A servo motor for a nutrunner needs its shaft, which also drives the first gear. It turns at up to 9,080 rpm and gives 6.4 N m at the worst pull. Heights are from the gear end.

- Drives a 62-tooth wheel, module 0.8, at 33.2 mm centres with a 62:21 reduction; its teeth lie from 1.5 to 11.5 mm.
- Rubber seal lip on 20 mm diameter, between 22 and 27 mm.
- Bearing of 20 mm bore from 28.5 to 35.5 mm, fitted from the gear end; bearing of 12 mm bore from 160 to 168 mm.
- Magnet rotor, 20 mm bore and 96 mm long, from 48.5 mm, then a 14.7 mm balance ring; both are bonded.
- Resolver rotor, 9.5 mm bore and 16 mm long, from 180.5 mm, held by an M8 x 1 nut 9.2 mm high.
- 200 a year.

Cutting the pinion on the shaft saves a joint at 9,080 rpm. It has 21 teeth and is 18.4 mm over the tips, so the 20 mm bearing slides over it.

The teeth and the seal's track must be hard, while the thread should stay tough. 16MnCr5 allows this, since only the pinion and the track are case-hardened. All seats are then ground in one holding, to run true to each other. This takes a centre hole in each end, 3 mm wide and of 60 degrees. With one in the thread end only, the shaft couldn't run between centres.

A 14.4 mm neck behind the pinion lies below the 14.8 mm roots and lets the hob run out. The tooth force, 810 N acting 15 mm from the neck's end, bends it to only about 41 MPa.

A 23 mm collar stops the first bearing on one side and the rotor on the other. Upward the shaft steps down through 20, 16, 12 and 9.5 mm to the M8 thread, so each part passes the seats above its own.

CAD program (build123d, mm):

```python
"""Motor shaft."""

from collections import namedtuple
from math import acos, cos, degrees, dist, pi, radians, sin, tan
from build123d import *

Turned = namedtuple("Turned", "start outside inside grooves edge", defaults=((), (), 0.4))
Gear = namedtuple("Gear", "module teeth shift")
Bearing = namedtuple("Bearing", "name bore outer width")
PRESS = 0.01  # bearing seats, k5
SLIP = 0.03  # play under the magnet rotor and the resolver rotor
RELIEF_W, RELIEF_DEPTH = 1.5, 0.2  # beside ground shoulders
TRANSFER_BEARING = Bearing("6901", 12, 24, 6)
FRONT_BEARING = Bearing("6804", 20, 32, 7)
PLATE_H = 9.5
DECK_Z = 33
PILOT_H = 3
PINION = Gear(0.8, 21, 0)
BACKLASH = 0.04  # off each wheel
GEAR_Z = PLATE_H
SEAT_D = TRANSFER_BEARING.bore + PRESS
SUN = Gear(0.8, 21, 0)
PLANET = Gear(0.8, 18, 0)
SUN_D, PLANET_D, PINION_D = (gear.module * (gear.teeth + 2 + 2 * gear.shift) for gear in (SUN, PLANET, PINION))
HOB_NECK_D = 14.4  # lies under the pinion's roots
CENTRE_HOLE_D = 3
FRONT_H = 7.5
MOTOR_FRAME_Z, MOTOR_FRAME_L = DECK_Z + FRONT_H, 132
REAR_Z = MOTOR_FRAME_Z + MOTOR_FRAME_L
STATOR_Z = 57
ROTOR_BORE = 20
REAR_SPIGOT_H = 4
FRONT_WEB = 4
REAR_BEARING_Z = REAR_Z - REAR_SPIGOT_H
REAR_COLLAR_H = 0.8  # bears on the inner ring alone
RESOLVER_Z = 189
RESOLVER_H = 16
RESOLVER_BORE = 9.5
MOTOR_SHAFT_Z, PINION_W = GEAR_Z - 1, 12
MOTOR_JOURNAL_D = FRONT_BEARING.bore + PRESS
SEAL_TRACK, FRONT_SHOULDER, ROTOR_SHOULDER, REAR_SHOULDER, RESOLVER_SHOULDER = (
    z - MOTOR_SHAFT_Z for z in (DECK_Z - PILOT_H, DECK_Z + FRONT_WEB + FRONT_BEARING.width, STATOR_Z, REAR_BEARING_Z, RESOLVER_Z))
NUT_THREAD, NUT_AT = 8, RESOLVER_SHOULDER + RESOLVER_H
MOTOR_SHAFT_L = NUT_AT + 11
MOTOR_SHAFT = Turned(0, [(PINION_D, PINION_W), (HOB_NECK_D, SEAL_TRACK), (MOTOR_JOURNAL_D, FRONT_SHOULDER), (23, ROTOR_SHOULDER),
                         (ROTOR_BORE - SLIP, REAR_SHOULDER - REAR_COLLAR_H), (16, REAR_SHOULDER),
                         (SEAT_D, RESOLVER_SHOULDER), (RESOLVER_BORE - SLIP, NUT_AT - 2), (NUT_THREAD, MOTOR_SHAFT_L)],
                     grooves=[(MOTOR_JOURNAL_D - 2 * RELIEF_DEPTH, FRONT_SHOULDER - RELIEF_W, FRONT_SHOULDER),
                              (SEAT_D - 2 * RELIEF_DEPTH, REAR_SHOULDER, REAR_SHOULDER + RELIEF_W), (6.5, NUT_AT - 2, NUT_AT)])
DOWN = (Align.CENTER, Align.CENTER, Align.MAX)


def polar(radius, angle):
    return radius * cos(radians(angle)), radius * sin(radians(angle))


def chamfered(start, steps, edge, side):
    """Corners (radius, height) along a stepped outside (side 1) or inside (side -1), with every open edge chamfered."""
    points, low = [], start
    for k, (diameter, high) in enumerate(steps):
        radius = diameter / 2
        drops = [side * (diameter - steps[n][0]) / 2 if 0 <= n < len(steps) else 2 * edge for n in (k - 1, k + 1)]
        below, above = (max(drop, 0) if drop <= edge else min(edge, drop / 2) for drop in drops)
        points += [(radius - side * below, low), (radius, low + below), (radius, high - above), (radius - side * above, high)]
        low = high
    return [p for p, before in zip(points, [None] + points) if before is None or dist(p, before) > 1e-6]


def half_section(piece, roots=()):
    """Half the section of a turned piece; roots are inside corners to round, each (diameter, height, radius)."""
    outside = chamfered(piece.start, piece.outside, piece.edge, 1)
    inside = chamfered(piece.start, piece.inside, piece.edge, -1) if piece.inside else [(0, piece.start), (0, outside[-1][1])]
    with BuildSketch(Plane.XZ) as section:
        Polygon(*outside, *reversed(inside), align=None)
        for diameter, height, radius in roots:
            fillet([v for v in section.vertices() if dist((v.X, v.Y), (diameter / 2, height)) < 1e-6], radius)
        for diameter, low, high in piece.grooves:
            with Locations((diameter / 2, low)):
                Rectangle(diameter, high - low, align=Align.MIN, mode=Mode.SUBTRACT)
    return section.sketch


def flank(gear, radius, backlash):
    """Half the angle that a 20 degree involute tooth spans at this radius."""
    pitch_r, pressure = gear.module * gear.teeth / 2, radians(20)
    angle = acos(min(pitch_r * cos(pressure) / radius, 1))
    thickness = gear.module * (pi / 2 + 2 * gear.shift * tan(pressure)) - backlash
    return degrees(thickness / (2 * pitch_r) + tan(pressure) - pressure - tan(angle) + angle)


def toothed(gear, tip_d, root_d, backlash):
    """Outline of an involute wheel with a tooth on +x."""
    tip, root = tip_d / 2, root_d / 2
    foot = max(root, gear.module * gear.teeth * cos(radians(20)) / 2)
    step = 360 / gear.teeth
    with BuildLine() as tooth:
        for side in (-1, 1):
            ThreePointArc(*(polar(r, side * flank(gear, r, backlash)) for r in (foot, (3 * foot + 2 * tip) / 5, tip)))
            if foot > root:
                Line(*(polar(r, side * flank(gear, foot, backlash)) for r in (root, foot)))
        ThreePointArc(*(polar(tip, side * flank(gear, tip, backlash)) for side in (-1, 0, 1)))
        ThreePointArc(*(polar(root, step / 2 + side * (step / 2 - flank(gear, foot, backlash))) for side in (-1, 0, 1)))
    wheel = Face(Wire([edge.rotate(Axis.Z, k * step) for k in range(gear.teeth) for edge in tooth.edges()]))
    return wheel if wheel.normal_at().Z > 0 else -wheel


def tooth_gaps(gear, height):
    """What the hob takes away, drawn at this height."""
    pitch_d = gear.module * (gear.teeth + 2 * gear.shift)
    wheel = toothed(gear, pitch_d + 2.2 * gear.module, pitch_d - 2.5 * gear.module, BACKLASH)
    with BuildSketch(Plane.XY.offset(height)) as gaps:
        Circle(pitch_d / 2 + 2 * gear.module)
        add(wheel, mode=Mode.SUBTRACT)
    return gaps.sketch


def centre_hole(height, turn=0):
    """A 60 degree centre, sunk downward from this height, or upward if turned by 180."""
    with Locations(Location((0, 0, height), (turn, 0, 0))):
        Cone(0, CENTRE_HOLE_D / 2, CENTRE_HOLE_D / 2 / tan(radians(30)), align=DOWN, mode=Mode.SUBTRACT)


with BuildPart() as shaft:
    revolve(half_section(MOTOR_SHAFT), Axis.Z)
    extrude(tooth_gaps(PINION, 0), PINION_W, mode=Mode.SUBTRACT)
    centre_hole(MOTOR_SHAFT_L)
    centre_hole(0, 180)  # the seats are ground between the two

result = shaft.part
```
